Shaft of a small brushless motor that drives an aircraft propeller directly. Datum: the motor's mounting face, z up.

- Two ball bearings, bore 4, at z = 0 to 4 and 14.5 to 18.5; inner rings 5.6 outside.
- Rotor bell: hub 10 outside, bored 3.97 with square edges from z = 22 to 30.5, to be seated firmly at z = 22.
- Propeller: bore 4.03, z = 30.5 to 44.5. Above it come a 0.8 washer and an M4 lock nut 5 high, which clamp propeller and bell together.
- Propeller thrust, 9.8 N upward, must pass to the lower bearing's inner ring. Downward loads go to the upper one.
- Torque 0.19 N m; up to 8,325 rpm.
- Room below the mounting face: 3.5.
- Outdoors, without seals; 12,000 a year.

Bearing seats need a hard, ground surface and the motor has no seals, so I take 420 stainless, which hardens. A collar is needed between upper bearing and bell. Turning it from 5.5 bar would waste 1 - 4² / 5.5² = 47 % of the section. At 12,000 a year it is headed from wire instead.

The collar fills z = 18.5 to 22. Its 5.5 diameter stays within the 5.6 inner ring, so it cannot rub on the bearing's shield. Bell and propeller are clamped down on it. The collar cannot meet the shaft in square corners, which neither heading nor grinding can leave: a radius of 0.2 there would hold the bell's square-edged bore up to 0.2 off its seat, and could hold off the upper bearing too. So a relief groove is turned in the 4 mm diameter at each face of the collar, 0.5 wide and 0.15 deep, its own corners rounded by 0.1 at most: they end at 3.9 diameter, inside the bell's bore.

Upward thrust goes through a clip in a groove, 3.2 across and 0.7 wide, with its upper edge at z = -0.5. A 0.5 shim fills the space to the lower bearing. The shaft ends at z = -2.2, within the room given.

The M4 end reaches z = 55, 4.7 past the nut. To pass 0.19 N m by friction the nut must clamp with about 0.19 / (0.2 x 0.0037) = 260 N, which is 29 MPa in the thread.

CAD program (OpenSCAD, mm):

```openscad
// Motor shaft. The collar rests on the upper bearing and carries the bell; M4 at the top.

$fn = 96;

BASE_H = 18.5;
MOTOR_H = 24;
CAP_WEB = 2;
SHAFT_D = 4;
SHAFT_Z = [-2.2, 55];
COLLAR_D = 5.5;
RELIEF = [0.5, 0.15, 0.1];  // grooves at both faces of the collar, so that bell and bearing seat: width, depth, largest corner radius
SHIM_T = 0.5;
CLIP_GROOVE = [3.2, 0.7];  // DIN 6799 3.2
EDGE = 0.3;  // lead-ins and broken edges

GROOVE_Z = [-SHIM_T - CLIP_GROOVE[1], -SHIM_T];
COLLAR_Z = [BASE_H, MOTOR_H - CAP_WEB];

r = SHAFT_D / 2;
groove = CLIP_GROOVE[0] / 2;
relief = SHAFT_D / 2 - RELIEF[1];
low = SHAFT_Z[0];
high = SHAFT_Z[1];

// Points of an arc in a relief's corner, clockwise from angle a over 90 degrees.
function corner(z, a) = [
    for (i = [0:8])
        [relief + RELIEF[2] + RELIEF[2] * cos(a - i * 90 / 8),
         z + RELIEF[2] * sin(a - i * 90 / 8)]
];

// The floor of a relief groove with its rounded corners, from height z upwards.
function relief_floor(z) = concat(
    corner(z + RELIEF[2], 270),
    corner(z + RELIEF[0] - RELIEF[2], 180)
);

rotate_extrude()
    polygon(concat(
        [
            [0, low], [r - EDGE, low], [r, low + EDGE],
            [r, GROOVE_Z[0]], [groove, GROOVE_Z[0]],
            [groove, GROOVE_Z[1]], [r, GROOVE_Z[1]],
            [r, COLLAR_Z[0] - RELIEF[0]]
        ],
        relief_floor(COLLAR_Z[0] - RELIEF[0]),
        [[COLLAR_D / 2, COLLAR_Z[0]], [COLLAR_D / 2, COLLAR_Z[1]]],
        relief_floor(COLLAR_Z[1]),
        [
            [r, COLLAR_Z[1] + RELIEF[0]],
            [r, high - 0.5], [r - 0.5, high], [0, high]
        ]
    ));
```
